Four times a year the shop needs a short link that joins a robot leg to its wearer's back frame and lets the leg turn 5 degrees each way about an upright axis. At that axis, the datum, an 8 mm shoulder screw runs in two flanged bushes, 10 mm outside with flanges 15 x 1 mm, inside a fork 22 mm high whose flat floor lies 8.3 mm ahead and whose lugs end in an 8 mm radius. A fixed 8 x 45 mm dowel stands 21.9 mm behind and 21.9 mm inboard, through a bracket's tongue 26 mm high with a flat nose 8 mm from the dowel; the leg pushes up with 1,000 N, 80 mm ahead of the datum and 39.5 mm inboard.

One end must turn and the other must not, so the link has a tongue at one end and a fork at the other. The tongue is 19.9 mm high, which leaves 0.1 mm of play with both bush flanges in the gap. Its nose has two faces, each sloped back by 5 degrees. At either end of the turn one of them lies flat on the fork's floor, so the stop is a face and not an edge.

At the other end the link is 46 mm high, with a 26.1 mm slot for the bracket. The slot's floor is 8 mm from the dowel and bears on the bracket's nose, which locks the angle. This thicker part starts 12 mm from the turning axis, clear of the 8 mm lugs.

The load twists the 16 x 19.9 mm neck with about 84 N m, or some 75 MPa of shear, which 7075-T6 bears easily. The outline and bores are milled from above, and tongue and fork each from its end.

The part in build123d (millimetres):

```python
"""Hip link. Tongue at the origin for the hip mount, fork at the far end for the root bracket, whose nose bears on the fork's floor."""

import math
from build123d import *

TWIST = 5
PIN_GRIP = 0.02
FIT = 0.1
CASE_R, BLEND = 7.5, 4.2  # inside corners
ROOT_TONGUE = 26
KNUCKLE_R = 8
NOSE_HALF = 7
HINGE_L = 31
HINGE_ANGLE = 45
HINGE_H = 46
LINK_SHOULDER = 12
MOUNT_GAP = 22
TWIST_GAP, NOSE_RELIEF = 8.3, 2.5  # the nose's two stop faces lie flat on the fork's floor at the ends of the twist
HINGE_PIN = 8
TWIST_BUSH = (10, 9.5, 15, 1)  # outside, length, flange and its thickness
TWIST_TONGUE = MOUNT_GAP - FIT - 2 * TWIST_BUSH[3]
DOWN = (0, 0, -1)
ON_BASE = (Align.CENTER, Align.CENTER, Align.MIN)


def polar(r, angle):
    return r * math.cos(math.radians(angle)), r * math.sin(math.radians(angle))


def tangent(point, r, side):
    """Where a line from the point touches the circle r round the origin."""
    return polar(r, math.degrees(math.atan2(point[1], point[0]) + side * math.acos(r / math.hypot(*point))))


def span(x0, x1, y0, y1, r=0, mode=Mode.ADD):
    with Locations(((x0 + x1) / 2, (y0 + y1) / 2)):
        if r:
            RectangleRounded(abs(x1 - x0), abs(y1 - y0), r, mode=mode)
        else:
            Rectangle(abs(x1 - x0), abs(y1 - y0), mode=mode)


def outline(*points, mode=Mode.ADD):
    area = sum(a[0] * b[1] - a[1] * b[0] for a, b in zip(points, points[1:] + points[:1]))
    Polygon(*(points if area > 0 else points[::-1]), align=None, mode=mode)


def blend(sketch, r=BLEND):
    """Rounds the outline's inside corners."""
    face = sketch.face()
    fillet([v for v in face.vertices() if sum(face.is_inside(v.center() + Vector(polar(0.1, a))) for a in range(5, 360, 10)) > 19], r)


def hole(points, way, d, depth):
    with Locations(*[Plane(p, z_dir=way) for p in points]):
        Cylinder(d / 2, depth, align=ON_BASE, mode=Mode.SUBTRACT)


def nose(angle, gap=KNUCKLE_R, swing=0):
    """A knuckle whose end faces the floor of its fork, at gap from the pin. If it swings, each half of the end slopes back by that angle."""
    Circle(KNUCKLE_R)
    inner, outer = [(gap / math.cos(math.radians(swing)) - y * math.tan(math.radians(swing)), y) for y in (NOSE_RELIEF, NOSE_HALF)]
    half = [tangent(outer, KNUCKLE_R, 1), outer, *[inner] * bool(swing)]
    with Locations(Rot(0, 0, angle)):
        outline(*half, *[(x, -y) for x, y in half[::-1]])


with BuildPart() as link:
    with BuildSketch():
        with Locations((HINGE_L, 0)):
            Circle(KNUCKLE_R)
        span(LINK_SHOULDER, HINGE_L, -KNUCKLE_R, KNUCKLE_R)
    extrude(amount=HINGE_H / 2, both=True)
    with BuildSketch() as plan:
        span(0, HINGE_L / 2, -KNUCKLE_R, KNUCKLE_R)
        nose(180 + HINGE_ANGLE, TWIST_GAP, TWIST)
        blend(plan, CASE_R)
    extrude(amount=TWIST_TONGUE / 2, both=True)
    with BuildSketch():
        span(HINGE_L - KNUCKLE_R, 2 * HINGE_L, -HINGE_L, HINGE_L)
    extrude(amount=ROOT_TONGUE / 2 + FIT / 2, both=True, mode=Mode.SUBTRACT)
    hole([(0, 0, HINGE_H / 2)], DOWN, TWIST_BUSH[0], HINGE_H)
    hole([(HINGE_L, 0, HINGE_H / 2)], DOWN, HINGE_PIN - PIN_GRIP, HINGE_H)

result = link.part
```
